- A gear in a robot's wrist runs on a ball bearing, on a fixed 25 mm pin. This piece holds the bearing's inner ring at its height above an aluminium housing.
- Datum: the housing's milled face. The pin's hole there has a lead-in 27 mm across.
- Bearing: bore 25, inner ring about 33 mm across, its lower face at 16 mm.
- The gear turns round this piece. Its underside lies 9 mm above the datum, and a retaining ring with a 45 mm opening turns between 14 and 16 mm.
- A central screw clamps pin, ring, this piece and housing together with 25 kN.
- Oil bath. 1,500 a year.

The clamp force passes from a narrow steel ring into soft aluminium, so the sleeve is narrow at the top and wide at the foot.

At the top it is 32 mm across, inside the bearing's inner ring, and touches nothing that turns. At the foot it is 44 mm. Less chamfers and the hole's lead-in, that leaves about 880 mm² on the housing, and 25 kN presses it with 28 MPa. A straight 32 mm sleeve would press with about 140 MPa, and the joint could settle.

The foot is 8 mm high and ends 1 mm under the turning gear. Overall height is 16 mm, which sets the bearing's place.

The bore is 25.1 mm, so the pin centres it without a fit. C45 carries the load easily, and the whole piece is turned from bar in one simple profile.

CAD program (build123d, mm):

```python
"""Thrust sleeve. Its foot stands on the housing's milled face, which lies on z = 142 here; +z points away from the housing."""

import math
from collections import namedtuple
from build123d import *

Round = namedtuple("Round", "outside bores chamfer", defaults=((), 0.5))
DRILL_POINT = 0.6  # its slope, at 118 degrees


class Bearing(namedtuple("Bearing", "bore outside width")):
    journal = property(lambda self: self.bore + (GRIP if self.bore > 50 else GRIP / 2))  # k5, or m5 over 50
    seat = property(lambda self: self.outside - (2 * GRIP if self.outside > 100 else GRIP))  # N7


def polar(radius, angle, centre=(0, 0)):
    return centre[0] + radius * math.cos(math.radians(angle)), centre[1] + radius * math.sin(math.radians(angle))


def facing(side, level, spot=(0, 0)):
    """The plane that faces that side ("-Y") at that level, with its origin at the spot."""
    k = "XYZ".index(side[1])
    origin, normal = list(spot), [0, 0, 0]
    origin.insert(k, level)
    normal[k] = 1 if side[0] == "+" else -1
    return Plane(origin, x_dir=(0, 1, 0) if k == 0 else (1, 0, 0), z_dir=normal)


GRIP = 0.02  # on a bearing's ring
CHEEK = 142
IDLER_BEARING = Bearing(25, 52, 20.6)
IDLER_FOOT = CHEEK + 16
THRUST_SLEEVE = Round([CHEEK, (44, CHEEK + 8), (32, IDLER_FOOT)], [[CHEEK, (IDLER_BEARING.bore + 0.1, IDLER_FOOT)]])


def mouths(holes, lift=0):
    return [holes.place * facing(holes.side, holes.level, spot).offset(lift).location for spot in holes.spots]


def outline(points):
    """A polygon; a point with a third number is rounded to that radius."""
    with BuildSketch() as sketch:
        Polygon(*[p[:2] for p in points], align=None)
        for p in points:
            if len(p) > 2:
                fillet(sketch.vertices().sort_by_distance((*p[:2], 0))[0], p[2])
    return sketch.sketch.face()


def revolved(points, plane=Plane.XY):
    """An outline of (radius, height), revolved about the plane's normal."""
    with BuildPart() as body:
        revolve(Plane.XZ * outline(points), Axis.Z)
    return plane * body.part


def profile(shape):
    """The closed (radius, height) outline of a turned shape, with its outer corners chamfered."""
    def stairs(steps):
        heights = [steps[0], *(z for _, z in steps[1:])]
        return [(d / 2, z) for k, (d, _) in enumerate(steps[1:]) for z in heights[k:k + 2]]

    outer = stairs(shape.outside)
    low, high = outer[0][1], outer[-1][1]
    inner = [p for bore in shape.bores for p in stairs(bore)]
    if not inner:
        inner = [(0, low), (0, high)]
    elif inner[-1][1] < high:
        inner += [(0, inner[-1][1]), (0, high)]
    ring, points = [Vector(p) for p in outer + inner[::-1]], []
    for before, here, after in zip(ring[-1:] + ring, ring, ring[1:] + ring[:1]):
        come, go = here - before, after - here
        if here.X and come.cross(go).Z > 0 and min(come.length, go.length) > 1.2 * shape.chamfer:
            points += [here - come.normalized() * shape.chamfer, here + go.normalized() * shape.chamfer]
        else:
            points.append(here)
    return [(p.X, p.Y) for p in points]


def drill(*hole_groups):
    """Cuts holes in the part being built: threads at their major diameter, with the drill's point below."""
    for holes in hole_groups:
        r, depth = holes.d / 2, holes.depth
        if holes.thread:
            steps = [(holes.thread / 2, 0.5), (holes.thread / 2, -holes.thread_depth), (r, -holes.thread_depth)]
        elif holes.sink:
            steps = [(holes.sink[0] / 2, 0.5), (holes.sink[0] / 2, -holes.sink[1]), (r, -holes.sink[1])]
        else:
            steps, depth = [(r, 0.5)], depth + holes.reamed
        tool = revolved([(0, 0.5), *steps, (r, -depth), (0, -depth - DRILL_POINT * r)])
        with Locations(*mouths(holes)):
            add(tool, mode=Mode.SUBTRACT)


def cut_teeth(teeth):
    """Cuts involute tooth gaps, 20 degrees, with a tooth on +x."""
    m, pressure = teeth.module, math.radians(20)
    pitch = m * teeth.count / 2
    base, root, beyond = pitch * math.cos(pressure), pitch + (teeth.shift - 1.25) * m, pitch + (teeth.shift + 1.1) * m
    width = math.pi / 2 + teeth.backlash - 2 * teeth.shift * math.tan(pressure)

    def flank(radius, side):
        roll = math.acos(min(base / radius, 1))
        half = width / teeth.count - (math.tan(pressure) - pressure) + (math.tan(roll) - roll)
        return polar(radius, side * math.degrees(half))

    start = max(base, root)
    radii = [start + (beyond - start) * (k / 5) ** 1.5 for k in range(6)]
    with BuildSketch() as gap:
        with BuildLine():
            for side in (-1, 1):
                Spline(*[flank(r, side) for r in radii])
                if root < base:
                    Line(flank(root, side), flank(base, side))
            Line(flank(root, -1), flank(root, 1))
            Polyline(flank(beyond, -1), (beyond + m, 0), flank(beyond, 1))
        make_face()
        if root < base:
            fillet(gap.vertices().group_by(Axis.X)[0], 0.95 * min(flank(root, 1)[1], base - root))
    cutter = Solid.extrude(Pos(0, 0, teeth.start) * gap.sketch.face(), (0, 0, teeth.end - teeth.start))
    with PolarLocations(0, teeth.count, 180 / teeth.count):
        add(cutter, mode=Mode.SUBTRACT)


def lathe_piece(shape, *hole_groups, teeth=None):
    with BuildPart() as piece:
        with BuildSketch(Plane.XZ):
            Polygon(*profile(shape), align=None)
        revolve(axis=Axis.Z)
        if teeth:
            cut_teeth(teeth)
        drill(*hole_groups)
    return piece.part


result = lathe_piece(THRUST_SLEEVE)
```
